We need a lid for the fuselage of a quadcopter. It closes the electronics bay and must come off with ordinary hand tools.

From the frame's centre, nose toward -x, it rests on eight M3 standoffs at (-155, ±17), (-62, ±22), (60, ±22) and (157, ±21.5) mm. Two upright camera plates stand under its front. Each has a tab 8 mm long, 2 mm thick and 2 mm high at (-162, ±11), which this part must locate and release by hand. A soft block between those plates and the front standoffs reaches forward to x -180 and wants cover over most of its length.

Behind the tail an antenna connector, 8 mm across, rises at x 168; leave 3 mm round it for a spanner. The flight controller sits under the centre and needs air. Straps pass through the deck below at x 94, y ±29.5, in slots 63 mm long, and should pass through here too. Quantity is 400 a year.

A lid on eight posts carries little, so I rout it from 2 mm carbon-epoxy sheet. That also matches the camera plates' tabs, which finish flush with the outer face.

The plate runs from x -172 to 161, 333 mm in all, and is 70 mm wide over the bays. The front covers most of the soft block. At the tail the middle of the edge is cut back to x 159.5, which leaves 4.5 mm to the antenna connector.

The tab slots are 8.2 x 2.2 mm. Their corners are relieved because a round cutter can't leave them square, and their mouths are chamfered 0.3 mm. The tabs therefore slip in and out by hand while the plate still locates them.

Three slots, 30 x 5 mm at 12 mm pitch, let air out above the flight controller. One long strap slot on each edge lines up with the slot below. The eight screw holes are 3.2 mm.

CAD program (FreeCAD, mm):

```python
"""Top plate."""

import math

import FreeCAD as App
import Part
from FreeCAD import Vector

TOP_T = 2
SIDE_T = 2
EDGE_BREAK = 0.3
M3_CLEAR = 3.2
NOSE_POST, TAIL_POST = (-155, 17), (157, 21.5)
FRONT_POST = (-62, 22)
REAR_POST = (60, 22)
POSTS = [(x, side * y) for x, y in (NOSE_POST, FRONT_POST, REAR_POST, TAIL_POST) for side in (1, -1)]
BAY_W, WAIST_W, NECK_W, TAIL_W = 70, 54, 52, 51
FRONT_BAY = [(-149, NECK_W / 2, 20), (-132, NECK_W / 2, 10), (-119, BAY_W / 2, 15), (-68.5, BAY_W / 2, 5), (-59.5, WAIST_W / 2, 3)]
TAIL = [(120, BAY_W / 2, 12), (132, TAIL_W / 2, 15), (161, TAIL_W / 2, 3.5), (161, 17, 6), (159.5, 13, 6)]
EDGE_SLOT_W, EDGE_SLOT_R = 4, 0.8
BAY_SLOTS, BAY_SLOT_Y = [(-92.5, 55), (94, 63)], 29.5  # middle, length
SLOT_EAR_D = 1.8  # relief at the corners of a square-ended slot
TOP_NOSE = [(-172, 20, 6), (-158, 22.5, 20), (-149, 22.5, 10)]
TOP_SETBACK = 10
TOP_HUB_BAY = [(-42, WAIST_W / 2, 3), (-34, BAY_W / 2, 5)]
COOLING_SLOT, COOLING_PITCH, COOLING_COUNT = (30, 5), 12, 3  # over the flight controller
TILT_X = -173
CAMERA_W = 20  # between the two camera plates
TAB_L = 8
TOP_TAB_X = 11
TAB_PLAY = 0.2  # the tabs slip in and out by hand, even where their sheet runs a little thick
TAB_SLOT = (TAB_L + TAB_PLAY, SIDE_T + TAB_PLAY)
SIDE_Y = (CAMERA_W + SIDE_T) / 2


def both_sides(corners):
    """Corners on the +y side, followed by their mirror images."""
    return [*corners, *((x, -y, r) for x, y, r in reversed(corners) if y)]


def both_ends(corners):
    """Corners on the +x side, followed by their mirror images."""
    return [*corners, *((-x, y, r) for x, y, r in reversed(corners))]


def arcs_and_lines(arcs):
    """A face bounded by arcs (start, middle, end) and the lines between them."""
    edges = []
    for i, (start, middle, end) in enumerate(arcs):
        edges.append(Part.makeLine(arcs[i - 1][2], start))
        edges.append(Part.Arc(start, middle, end).toShape())
    return Part.Face(Part.Wire(edges))


def rounded(corners):
    """A face through the corners (x, y, radius)."""
    points = [Vector(x, y, 0) for x, y, _ in corners]
    arcs = []
    for i, (_, _, radius) in enumerate(corners):
        corner = points[i]
        back = (points[i - 1] - corner).normalize()
        ahead = (points[(i + 1) % len(points)] - corner).normalize()
        half_angle = back.getAngle(ahead) / 2
        setback = radius / math.tan(half_angle)
        inward = (back + ahead).normalize()
        middle = corner + inward * (radius / math.sin(half_angle) - radius)
        arcs.append((corner + back * setback, middle, corner + ahead * setback))
    return arcs_and_lines(arcs)


def edge_slots(slots, y):
    """Strap slots along both edges of a deck, their ends cut at 45 degrees."""
    faces = []
    for x, length in slots:
        for side in (1, -1):
            half = [(length / 2, side * (y - EDGE_SLOT_W / 2), EDGE_SLOT_R), (length / 2 - EDGE_SLOT_W, side * (y + EDGE_SLOT_W / 2), 2)]
            faces.append(rounded([(x + u, v, r) for u, v, r in both_ends(half)]))
    return faces


def eared_slot(length, width):
    """A square-ended slot along x, with the cutter's relief at each corner."""
    x, y = length / 2, width / 2
    ear_x, ear_y = x - SLOT_EAR_D / 2, y + SLOT_EAR_D / 2
    inner = x - SLOT_EAR_D
    return arcs_and_lines([
        (Vector(x, y, 0), Vector(ear_x, ear_y, 0), Vector(inner, y, 0)),
        (Vector(-inner, y, 0), Vector(-ear_x, ear_y, 0), Vector(-x, y, 0)),
        (Vector(-x, -y, 0), Vector(-ear_x, -ear_y, 0), Vector(-inner, -y, 0)),
        (Vector(inner, -y, 0), Vector(ear_x, -ear_y, 0), Vector(x, -y, 0)),
    ])


def round_slot(length, width):
    """A round-ended slot along y."""
    x, y = width / 2, length / 2 - width / 2
    return arcs_and_lines([
        (Vector(x, y, 0), Vector(0, length / 2, 0), Vector(-x, y, 0)),
        (Vector(-x, -y, 0), Vector(0, -length / 2, 0), Vector(x, -y, 0)),
    ])


# The front bay and tail follow the deck below, the bay set back; the nose runs on over the soft block
front_bay = [(x + TOP_SETBACK, y, r) for x, y, r in FRONT_BAY]
outline = rounded(both_sides(TOP_NOSE + front_bay + TOP_HUB_BAY + TAIL))
slots, tab_slot = edge_slots(BAY_SLOTS[1:], BAY_SLOT_Y), eared_slot(*TAB_SLOT)
cooling_slot = round_slot(*COOLING_SLOT)
for i in range(COOLING_COUNT):
    slots.append(cooling_slot.translated(Vector((i - (COOLING_COUNT - 1) / 2) * COOLING_PITCH, 0, 0)))
for side in (1, -1):
    slots.append(tab_slot.translated(Vector(TILT_X + TOP_TAB_X, side * SIDE_Y, 0)))

plate = outline.extrude(Vector(0, 0, TOP_T))
cutters = [slot.extrude(Vector(0, 0, TOP_T)) for slot in slots]
cutters += [Part.makeCylinder(M3_CLEAR / 2, TOP_T, Vector(x, y, 0)) for x, y in POSTS]
plate = plate.cut(cutters)

# All edges of the top and bottom faces
rims = [e for e in plate.Edges if e.BoundBox.ZLength < TOP_T / 2]
result = plate.makeChamfer(EDGE_BREAK, rims)
Part.show(result)
```
